Wafers pass under this bridge, which holds a lamp over their rim and a camera rail on top. Millimetres from the wafer's axis, x right, y rear; heights from the base.

- Wafer: 200 across, 0.725 thick, back at 4, up to 5 off centre; enters from the rear right, 2 higher.
- Base: M4 threads at (-115.5,35.5), (-115.5,-104.5), (-39.5,-104.5); 4 mm dowels, 2.5 proud, at (-77.5,-104.5) and (-115.5,20).
- Rail: 19 wide, along x -76, y -114.5 to -39.5; 1/4-20 screws at y -89.7 and -64.3, entering 6.4; carries 20 N.
- Lamp: 36×31×3.4, centred (-99.5,-51.5), under a 12×1 foam dot; plug needs x -95 to -86, y -82 to -59.
- Lamp shield, underside at 9: 66×130×1, centred (-76,-30); M3 screws 50.5×118 apart. It is open round the plug, for a rib (10.6 wide along x -76, from its front edge to y -59) and for the lead clamp's boss (10 wide along y -77, from its left edge to x -98.3).
- Lead clamp, 16×6×4, seat at 6: M2.5 screws at (-112.8,-77) and (-103.3,-77). The lamp's lead, 3 thick, comes up through the base at (-108,-62).

It comes off for cleaning and returns unadjusted. Clean air; 150 a year.

The wafer arrives from the rear right, so the bridge stands on walls at the left and front only. A wafer 5 off centre sweeps a radius of 105; the passage has 107. The ceiling is at 10 and the shield fills it down to 9, which leaves 4.3 over the seated wafer and 2.3 over an arriving one.

Under the rail's front screw runs a band 23 wide and 5.5 thick. With 20 N at the rail's rear end, the front screw's section sees 20 × 50 = 1000 N mm. The 16.6 beside the hole bears 6 × 1000 / (16.6 × 5.5²) = 12 MPa.

A rib below the rail screws reaches down to 9. It lengthens their threads to 6.5, enough for the screws' 6.4.

One dowel enters a hole and the other a slot, which brings the bridge back to its place. It is milled from 6061 and anodised; its top is cut while the block is solid.

CAD program (CadQuery, mm):

```python
"""Bridge."""

import math
import cadquery as cq

RAIL_THREAD, NUT_THREAD = 6.35, 10  # 1/4-20 UNC; M10 fine
PITCH = {2.5: 0.45, 3: 0.5, 4: 0.7, 5: 0.8, RAIL_THREAD: 1.27, NUT_THREAD: 0.75}
CLEAR = {2.5: 2.9, 3: 3.4, 4: 4.5, RAIL_THREAD: 6.8}
TAP_DEPTH = {2.5: 6, 3: 7.5, 4: 7.5, 5: 5.5}  # blind holes
M4_CBORE = 7.5
SLIP = 0.02
DOWEL_D = 4
DOWEL_DRILL = (3.8, 11.5)
DOWEL_SLIP = (DOWEL_D + SLIP, 10)
DOWEL_SLOT = (6, 4.05)  # length and width, for the second dowel of each pair
WAFER_D = 200
BRIDGE_LEFT, BRIDGE_RIGHT, BRIDGE_FRONT, BRIDGE_REAR = -120, -35, -109, 40
BRIDGE_H, WING_H = 15.5, 13
BAND_X, BAND_W, BAND_RISE = (BRIDGE_LEFT + BRIDGE_RIGHT) / 2, 23, 0.3
BAND_LEFT, BAND_RIGHT = BAND_X - BAND_W / 2, BAND_X + BAND_W / 2
RAIL_X = -76  # centre line of the rail and of the four shield screws
BRIDGE_INSET = 4.5
BRIDGE_SCREWS = [(BRIDGE_LEFT + BRIDGE_INSET, BRIDGE_REAR - BRIDGE_INSET),
                 (BRIDGE_LEFT + BRIDGE_INSET, BRIDGE_FRONT + BRIDGE_INSET),
                 (BRIDGE_RIGHT - BRIDGE_INSET, BRIDGE_FRONT + BRIDGE_INSET)]
SCALLOP_X, SCALLOP_R, SCALLOP_DEPTH = -61, 10, 1.2
CEILING_Z, BRIDGE_WALL, BRIDGE_SEAT_Z = 10, 9.5, 4
BRIDGE_DOWELS = [(BAND_X, BRIDGE_FRONT + BRIDGE_INSET), (BRIDGE_LEFT + BRIDGE_INSET, 20)]  # it goes back in place after cleaning
BRIDGE_SLOT_DEPTH = 4
SWEEP_R = WAFER_D / 2 + 7  # room for a wafer that lies off centre
SHIELD_AT = (RAIL_X, -30)
SHIELD_PITCH = (50.5, 118)
SHIELD_T = 1
RAIL_AT = (RAIL_X, -77)
RAIL_PITCH = 25.4
RAIL_HOLES = [(RAIL_AT[0], RAIL_AT[1] + (k - 0.5) * RAIL_PITCH) for k in range(3)]
RIB_W, RIB_R, RIB_Z = 10, 4, CEILING_Z - SHIELD_T  # under the bridge: it lengthens the rail screws' threads
LAMP_AT, LAMP_L, LAMP_W, LAMP_R, LAMP_PLAY = (-99.5, -51.5), 36, 31, 3, 0.2
LAMP_BOARD_T = 0.8
DIFFUSER_T = 2.6
LAMP_PLUG_AT, PLUG_ROOM_W, PLUG_ROOM_Y = (-90.5, -63.5), 9, (-82, -59)  # a side-entry header, outside the wafer's sweep
PAD_POCKET = (13, 0.7)
LAMP_ROOF_Z = CEILING_Z + DIFFUSER_T + LAMP_BOARD_T
LAMP_POCKET_LEFT, LAMP_POCKET_R = LAMP_AT[0] - LAMP_L / 2 - LAMP_PLAY, LAMP_R + LAMP_PLAY
LAMP_LEAD_AT = (-108, -62)
CLAMP_PITCH = 9.5
BRIDGE_CLAMP_Y = -77
BOSS_Z = 6
BOSS_W = 8
CLAMP_ROOM_FRONT = -86


def drilled(drill, bore):
    """A drilled hole with a wider bore at its mouth, upwards from the origin; each is a diameter and a depth."""
    (d0, depth0), (d1, depth1) = drill, bore
    return (cq.Workplane("XZ")
            .polyline([(0, 0), (d1 / 2, 0), (d1 / 2, depth1), (d0 / 2, depth1),
                       (d0 / 2, depth0), (0, depth0 + 0.3 * d0)])
            .close().revolve())


def tapped(d):
    return drilled((d - PITCH[d], TAP_DEPTH[d] + 3 * PITCH[d]), (d, TAP_DEPTH[d]))


def doweled(fit):
    return drilled(DOWEL_DRILL, fit)


def grid(at, pitch_x, pitch_y):
    return [(at[0] + i * pitch_x / 2, at[1] + j * pitch_y / 2) for i in (-1, 1) for j in (-1, 1)]


def span(x0, x1, y0, y1, r, height):
    """A rounded block between its edges."""
    return (cq.Workplane(origin=((x0 + x1) / 2, (y0 + y1) / 2, 0))
            .rect(x1 - x0, y1 - y0).extrude(height)
            .edges("|Z").fillet(r))


def dowel_slot(pair, depth):
    """Takes the second dowel and points at the first, so that their pitch is free."""
    (x0, y0), (x1, y1) = pair
    return (cq.Workplane(origin=(x1, y1, 0))
            .slot2D(*DOWEL_SLOT, math.degrees(math.atan2(y1 - y0, x1 - x0))).extrude(depth))


def round_corners(body, points, r):
    """Fillets the upright edges at the points."""
    return (body.edges("|Z")
            .filter(lambda e: any(math.dist(p, e.Center().toTuple()[:2]) < 0.01 for p in points))
            .fillet(r))


def rib(height):
    """The rib, from the bridge's front to the second rail screw."""
    reach = RAIL_HOLES[1][1] - BRIDGE_FRONT
    return cq.Workplane(origin=(RAIL_X, BRIDGE_FRONT, 0)).slot2D(2 * reach + RIB_W, RIB_W, 90).extrude(height)


def clamp_boss(height):
    """The lead clamp's boss, from the bridge's left to the clamp's inner screw."""
    reach = LAMP_LEAD_AT[0] + CLAMP_PITCH / 2 - BRIDGE_LEFT
    return cq.Workplane(origin=(BRIDGE_LEFT, BRIDGE_CLAMP_Y, 0)).slot2D(2 * reach + BOSS_W, BOSS_W).extrude(height)


def passage(height):
    """The wafer's passage."""
    body = (span(BRIDGE_LEFT + BRIDGE_WALL, 0, BRIDGE_FRONT + BRIDGE_WALL, SWEEP_R, BRIDGE_WALL, height)
            .union(cq.Workplane().circle(SWEEP_R).extrude(height))
            .cut(clamp_boss(height)))
    return round_corners(body, [(BRIDGE_LEFT + BRIDGE_WALL, BRIDGE_CLAMP_Y + side * BOSS_W / 2) for side in (1, -1)],
                         LAMP_POCKET_R)


bridge = (
    cq.Workplane("XZ", origin=(0, BRIDGE_REAR, 0))
    .polyline([(BRIDGE_LEFT, 0), (BRIDGE_RIGHT, 0), (BRIDGE_RIGHT, WING_H), (BAND_RIGHT, WING_H), (BAND_RIGHT, BRIDGE_H),
               (BAND_LEFT, BRIDGE_H), (BAND_LEFT - BAND_RISE, BRIDGE_H - BAND_RISE), (BRIDGE_LEFT, BRIDGE_H - BAND_RISE)])
    .close()
    .extrude(BRIDGE_REAR - BRIDGE_FRONT)
)
scallop = (cq.Workplane(origin=(SCALLOP_X, BRIDGE_REAR + SCALLOP_R - SCALLOP_DEPTH, 0))
           .circle(SCALLOP_R).extrude(BRIDGE_H))
ceiling = round_corners(passage(CEILING_Z).cut(rib(CEILING_Z)),
                        [(RAIL_X + side * RIB_W / 2, BRIDGE_FRONT + BRIDGE_WALL) for side in (1, -1)], RIB_R)
bridge = bridge.cut(scallop).cut(passage(RIB_Z)).cut(ceiling)

# lamp pocket
lamp_pocket = (
    cq.Workplane(origin=(*LAMP_AT, 0))
    .rect(LAMP_L + 2 * LAMP_PLAY, LAMP_W + 2 * LAMP_PLAY).extrude(LAMP_ROOF_Z)
    .edges("|Z").fillet(LAMP_POCKET_R)
    .union(span(LAMP_PLUG_AT[0] - PLUG_ROOM_W / 2, LAMP_PLUG_AT[0] + PLUG_ROOM_W / 2, *PLUG_ROOM_Y,
                LAMP_POCKET_R, LAMP_ROOF_Z))
)
bridge = bridge.cut(lamp_pocket)

# room for the clamp; it keeps the foot away from the lead
bridge = bridge.cut(span(LAMP_POCKET_LEFT, LAMP_PLUG_AT[0], CLAMP_ROOM_FRONT, LAMP_AT[1], LAMP_POCKET_R, BOSS_Z))
for side in (1, -1):
    bridge = bridge.cut(tapped(2.5).translate((LAMP_LEAD_AT[0] + side * CLAMP_PITCH / 2, BRIDGE_CLAMP_Y, BOSS_Z)))

pad_pocket = cq.Workplane(origin=(*LAMP_AT, LAMP_ROOF_Z)).circle(PAD_POCKET[0] / 2).extrude(PAD_POCKET[1])
bridge = (
    bridge.cut(pad_pocket)
    .cut(doweled(DOWEL_SLIP).translate((*BRIDGE_DOWELS[0], 0)))
    .cut(dowel_slot(BRIDGE_DOWELS, BRIDGE_SLOT_DEPTH))
)

bridge = (
    bridge.copyWorkplane(cq.Workplane(origin=(0, 0, BRIDGE_H)))
    .pushPoints(BRIDGE_SCREWS).cboreHole(CLEAR[4], M4_CBORE, BRIDGE_H - BRIDGE_SEAT_Z)
    .pushPoints(grid(SHIELD_AT, *SHIELD_PITCH)).hole(3)
    .pushPoints(RAIL_HOLES).hole(RAIL_THREAD)
)

result = bridge
```
